- Fixed axle for two gears of a servo. Datum: upper face of the lower support.
- Supports: two steel bushes, 3.8 mm long below the datum and 2.6 mm long above a face at 14.6 mm. Their bores are made to suit. The holes behind them end at -4.1 and 17.5 mm.
- Upper gear: bore 2.5 mm, bears from 3.7 to 12.3 mm, about 1.2 kN sideways in stall, 335 rpm.
- Lower gear: bore 2.52 mm, from 0.1 to 3.6 mm, lightly loaded, 6,400 rpm.
- Pushed in from above through the lower gear; greased for life.
- 1,500 a year.

Bending in stall decides this part. The gear bores allow 2.48 mm with 0.02 of play, a section modulus of 1.50 mm³. On loose ends, 1.2 kN spread over the upper gear's 8.6 mm gives 3.06 N m, or about 2,040 MPa. With both ends held firmly it falls to about 2.05 N m and 1,370 MPa. The shaft is therefore ground to the same size as its bushes.

100Cr6 hardened to 60 HRC stands that stress and gives the gears a hard running surface. The shaft is turned, hardened and ground to one diameter over its whole length, without grooves or steps that would raise the stress.

It is 21.4 mm long, which leaves 0.1 mm at each hole's end and fills both bushes. Chamfers of 0.2 mm lead it through the gear and into the bush.

CAD program (build123d, mm):

```python
"""Centre shaft. z = 0 is its lower end, 4 mm below the datum.

DECK_TOP and CEILING are heights above the servo's base, where the datum lies at 21.8.
"""

from collections import namedtuple
from build123d import *

DECK_TOP = 21.5
CEILING = 36.7
CENTRE_BORE = 2.5
SHAFT_PLAY = 0.02
SHAFT_CHAMFER = 0.2
CENTRE_SHAFT_D = CENTRE_BORE - SHAFT_PLAY
Bush = namedtuple("Bush", "bore outside length")  # the length under the flange
DECK_BUSH = Bush(CENTRE_SHAFT_D, 4.5, 3.5)  # size for size on the centre shaft, and long enough to clamp it
CENTRE_BUSH = DECK_BUSH._replace(length=2.3)
BUSH_ROOM = 0.3
END_PLAY = 0.1  # from each end of the shaft to the end of its hole
CENTRE_SHAFT_Z = DECK_TOP - DECK_BUSH.length - BUSH_ROOM + END_PLAY
CENTRE_SHAFT_L = CEILING + CENTRE_BUSH.length + BUSH_ROOM - END_PLAY - CENTRE_SHAFT_Z
UP = (Align.CENTER, Align.CENTER, Align.MIN)

with BuildPart() as shaft:
    Cylinder(CENTRE_SHAFT_D / 2, CENTRE_SHAFT_L, align=UP)
    chamfer(shaft.edges().filter_by(GeomType.CIRCLE), SHAFT_CHAMFER)

result = shaft.part
```
